- Closes the belt room at the back of a robot's elbow, and seals round a turning cable tube.
- Datum: the tube's axis. The motor's axis is parallel, 120 to the side.
- Housing rim: flat, running round both axes. Radius 44 inside and 60 outside at the tube; 31 and 46 at the motor.
- Threads in the rim: M4, four at radius 52 (90°, 150°, 210° and 270°, measured from the direction of the motor), and three at radius 38.5 round the motor's axis (0° and ±80°).
- Tube: 46 across, ±150° of turn, up to 49 rpm. It ends 10 behind the rim.
- Seal: 46 x 58 x 6, fitted from outside.
- Spatter and dust outside, IP65. It comes off for belt changes.
- 120 a year.

The seal sets the thickness. It needs a seat 6 deep and something behind it to stop against. A 7.94 mm plate gives both: a 58 mm bore 6 deep, then a lip of 1.9 with a 50 mm hole. That hole clears the turning tube by 2 all round. The tube's end stands 2 proud of the plate, so the seal runs on full diameter.

The outline follows the housing's rim, a band round two circles of 60 and 46 radius, so nothing overhangs. Seven plain 4.5 holes take the M4 screws.

6061-T6 is light on the arm and machines to a clean seal bore. The blank is cut from plate. Bore and holes are then made in one set-up, which keeps the seal centred relative to the screws. The screws still leave the plate 0.25 of play each way, about all the offset that a seal of this size bears. So a split ring, 46 inside and 58 outside, centres the bore on the tube while they are tightened, and the seal goes in after it. A belt change ends the same way, with a new seal. The plate is flat on both sides, so liquid gasket can seal it again after a belt change.

The model, in CadQuery:

```python
"""Rear plate. The tube's axis runs along X at Y = 0, Z = 196, and the motor's lies toward +Y. X = 0 is the face on the rim; -X looks outside."""

import math
import cadquery as cq

PLATE_8 = 7.94
CLEAR = {3: 3.4, 4: 4.5, 5: 5.5, 6: 6.6, 8: 9, 10: 11, 12: 13.5, 16: 18}
LEAD_IN = 0.5
J4_UP = 196
J4_MOTOR_Y = 120


def ring(pcd, angles, centre=(0, 0)):
    return [(centre[0] + pcd / 2 * math.cos(math.radians(a)), centre[1] + pcd / 2 * math.sin(math.radians(a))) for a in angles]


J4_AT, J4_MOTOR_AT = (0, J4_UP), (J4_MOTOR_Y, J4_UP)
TUBE_END_R, MOTOR_END_R = 60, 46
REAR_PLATE_SCREWS = ring(104, (90, 150, 210, 270), J4_AT) + ring(77, (80, 0, -80), J4_MOTOR_AT)
REAR_PLATE_T = PLATE_8


def make_rear_plate():
    # The straight sides touch both end arcs at this angle from +Y
    touch = math.degrees(math.acos((TUBE_END_R - MOTOR_END_R) / J4_MOTOR_Y))
    tube_low, tube_high = ring(2 * TUBE_END_R, (-touch, touch), J4_AT)
    motor_low, motor_high = ring(2 * MOTOR_END_R, (-touch, touch), J4_MOTOR_AT)
    outside = cq.Workplane("YZ", origin=(-REAR_PLATE_T, 0, 0))

    plate = (
        outside.moveTo(*tube_low)
        .lineTo(*motor_low)
        .threePointArc((J4_MOTOR_Y + MOTOR_END_R, J4_UP), motor_high)
        .lineTo(*tube_high)
        .threePointArc((-TUBE_END_R, J4_UP), tube_low)
        .close()
        .extrude(REAR_PLATE_T)
    )

    # An H7 bore with a lead-in
    plate = plate.cut(outside.center(*J4_AT).circle(58 / 2).extrude(6))
    plate = plate.faces("<X").edges(cq.selectors.RadiusNthSelector(0)).chamfer(LEAD_IN)

    plate = plate.cut(outside.center(*J4_AT).circle(50 / 2).extrude(REAR_PLATE_T))
    return plate.cut(outside.pushPoints(REAR_PLATE_SCREWS).circle(CLEAR[4] / 2).extrude(REAR_PLATE_T))


result = make_rear_plate()
```
